- Job: the lower front wall of a driverless pallet truck. It encloses the drive wheel and castors and carries the castor shelves.
- Datum: floor, on the centreline; y runs rearwards.
- Rear wall: front face at y 338, 764 wide.
- Side decks: 12 mm plates welded inside the wall, with their tops at 348. They carry the drive unit and the upper frame.
- Drive unit: turns about an upright axis at y 178, with a largest radius of 153.
- Castors: swivel at x ±255, y 160, and sweep a radius of 103. Each may push up with 3 kN.
- Wheel nuts: come to 165 high on the centreline when the wheel is steered square; a tool must reach them from the front.
- Side panels: M6 screws at y 322, heights 130 and 215.
- Cables with 15 mm plugs leave at x ±326, height 182; another leaves on the left, as seen from the front, at y 275, height 66.
- A reamer must reach pivots at y 274.5, height 155, from both sides.
- Indoors, with knocks. 200 a year.

One strip of 6 mm S235 wraps the whole front, so there is no seam where the truck gets knocked. It is laser-cut flat, folded by 20 degrees beside the flat middle, and rolled to an outside radius of 60 at the corners. The front face lies at y 12, which leaves 7 mm to the drive unit. The sloping flanks clear the castors' sweep by about as much.

The wall runs from 40 to 348 above the floor. An opening of 270 x 80 in front lets a tool reach the wheel's top nut, and four M6 threads round it hold a hatch. At 6 mm the sheet takes these threads directly, and those for the side panels too. Three holes of 22 pass the cable plugs, and a 30 hole in each side lets the reamer through. Cut edges are broken by 0.3, except at the round holes, and at the ends, which are welded to the rear wall.

The part in build123d (millimetres):

```python
"""Skirt."""

import math
from functools import cache
from build123d import *

FRAME_HALF = 382
FLANK = 20  # the flanks of skirt and covers sweep back by this angle
CORNER_R = 60
SKIRT_T, SKIRT_Y, SKIRT_FLAT, SKIRT_LOW = 6, 12, 188, 40
WALL_Y = 338
SIDE_DECK_Z = 348  # top of the skirt and the side decks
EDGE_BREAK = 0.3  # cut edges that a hand meets are chamfered so much before the coat
REAMER_WAY = 30  # lets drill and reamer through to the pivots of a weldment
HATCH_Z = 145
HATCH_BOLTS = (306, 72)
SCANNER_PORT = (326, 182)  # x and z of the scanner cable's hole in the flank
BUMPER_PORT = (275, 66)  # y and z of the bumper cable's hole in the left side
GROMMET_D = 22
LIFT = 120
LINK_L = 150
LINK_SLOPE = math.asin(LIFT / 2 / LINK_L)
LINK_B = (412, 95)  # y and z of the lower link's pivot on the carriage
LINK_A = (LINK_B[0] - LINK_L * math.cos(LINK_SLOPE), LINK_B[1] + LIFT / 2)  # on the drive frame
PANEL_BOLTS = [(322, 130), (322, 215)]
SIDES = (-1, 1)
X, Y, Z = (1, 0, 0), (0, 1, 0), (0, 0, 1)
NX = (-1, 0, 0)
NY = (0, -1, 0)
CUT = Mode.SUBTRACT


def sin(degrees):
    return math.sin(math.radians(degrees))


def cos(degrees):
    return math.cos(math.radians(degrees))


def tan(degrees):
    return math.tan(math.radians(degrees))


def grid(wide, high, x=0, y=0):
    return [(x + i * wide / 2, y + j * high / 2) for i in SIDES for j in SIDES]


def whole(half):
    """A symmetric run of points from its first half."""
    return [*half, *[(-p[0], *p[1:]) for p in half[::-1]]]


def corner(before, at, after, r):
    """Where an arc of radius r enters, crowns and leaves a corner."""
    a, b = (before - at).normalized(), (after - at).normalized()
    half = a.get_angle(b) / 2
    return at + a * (r / tan(half)), at + (a + b).normalized() * (r / sin(half) - r), at + b * (r / tan(half))


def path(points, closed=False):
    """Lines through points; a third number rounds that corner."""
    spots, edges = [Vector(p[0], p[1]) for p in points], []
    turns = [corner(spots[k - 1], s, spots[(k + 1) % len(spots)], p[2]) if len(p) > 2 else (s, None, s) for k, (s, p) in enumerate(zip(spots, points))]
    for k, (start, crown, end) in enumerate(turns):
        if crown is not None:
            edges.append(Edge.make_three_point_arc(start, crown, end))
        if closed or k < len(turns) - 1:
            edges.append(Edge.make_line(end, turns[(k + 1) % len(turns)][0]))
    return Wire(edges)


def outline(points):
    face = Face(path(points, closed=True))
    return face if face.normal_at().Z > 0 else Face(path(points[::-1], closed=True))


def beside(points, gap):
    """The same open run of points, gap further to its left."""
    ways = [(Vector(b[:2]) - Vector(a[:2])).normalized() for a, b in zip(points, points[1:])]
    moved = []
    for p, a, b in zip(points, [ways[0], *ways], [*ways, ways[-1]]):
        shift = Vector(-a.Y - b.Y, a.X + b.X) * (gap / (1 + a.dot(b)))
        moved.append((p[0] + shift.X, p[1] + shift.Y, *(r - math.copysign(1, a.cross(b).Z) * gap for r in p[2:])))
    return moved


def bent(points, t):
    """Section of a bent strip that lies to the left of points."""
    return outline([*points, *beside(points, t)[::-1]])


def facing(at, way, across=None):
    """A place whose z points along way."""
    return Location(Plane(at, across or (Y if abs(Vector(way).normalized().X) > 0.9 else Vector(X) - Vector(way).normalized() * Vector(way).normalized().X), way))


def pierce(d, places, reach=8):
    """Holes through a wall at each place."""
    with Locations(*places):
        Cylinder(d / 2, 2 * reach, mode=CUT)


def dressed(blank, t, where=lambda point: True):
    """A blank of plate t thick, with its cut edges broken, except those of round holes. where: which edges, by their middles."""
    with BuildPart() as piece:
        add(blank)
        rims = [(face, set(face.edges())) for face in piece.faces()]
        cut = [edge for edge in piece.edges() if not edge.is_closed and abs(edge.length - t) > 0.01 and where(edge @ 0.5)]
        normals = {edge: [face.normal_at(edge @ 0.5) for face, rim in rims if edge in rim] for edge in cut}
        chamfer([edge for edge, ways in normals.items() if abs(ways[0].dot(ways[-1])) < 0.01], EDGE_BREAK)
    return piece.part


def flank_y(x):
    """The outside of the skirt's flank at x."""
    return SKIRT_Y + (x - SKIRT_FLAT) * tan(FLANK)


def skirt_run(end=WALL_Y):
    """The skirt's outside, from the left rear round the front."""
    return whole([(-FRAME_HALF, end), (-FRAME_HALF, flank_y(FRAME_HALF), CORNER_R), (-SKIRT_FLAT, SKIRT_Y, 14)])


def skirt_ports():
    """Where the cables leave for the scanners and the safety edge."""
    x, z = SCANNER_PORT
    return [*[facing((s * x, flank_y(x), z), (s * sin(FLANK), -cos(FLANK), 0)) for s in SIDES], facing((-FRAME_HALF, *BUMPER_PORT), NX)]


@cache
def skirt_blank():
    with BuildPart() as skirt:
        extrude(Pos(0, 0, SKIRT_LOW) * bent(skirt_run(), SKIRT_T), SIDE_DECK_Z - SKIRT_LOW, Z)
        with BuildSketch(Plane.XZ.offset(-SKIRT_Y)):  # opening behind the hatch
            with Locations((0, HATCH_Z)):
                RectangleRounded(HATCH_BOLTS[0] - 36, HATCH_BOLTS[1] + 8, 12)
        extrude(amount=-SKIRT_T, mode=CUT)
        pierce(6, [facing((x, SKIRT_Y, z), NY) for x, z in grid(*HATCH_BOLTS, 0, HATCH_Z)])
        pierce(6, [facing((s * FRAME_HALF, y, z), X) for s in SIDES for y, z in PANEL_BOLTS])
        pierce(GROMMET_D, skirt_ports())
        pierce(REAMER_WAY, [facing((s * FRAME_HALF, *LINK_A), X) for s in SIDES])  # behind the side panels
    return skirt.part


@cache
def make_skirt():
    return dressed(skirt_blank(), SKIRT_T, lambda point: point.Y < WALL_Y - 1)  # its ends are welded to the rear wall


result = make_skirt()
```
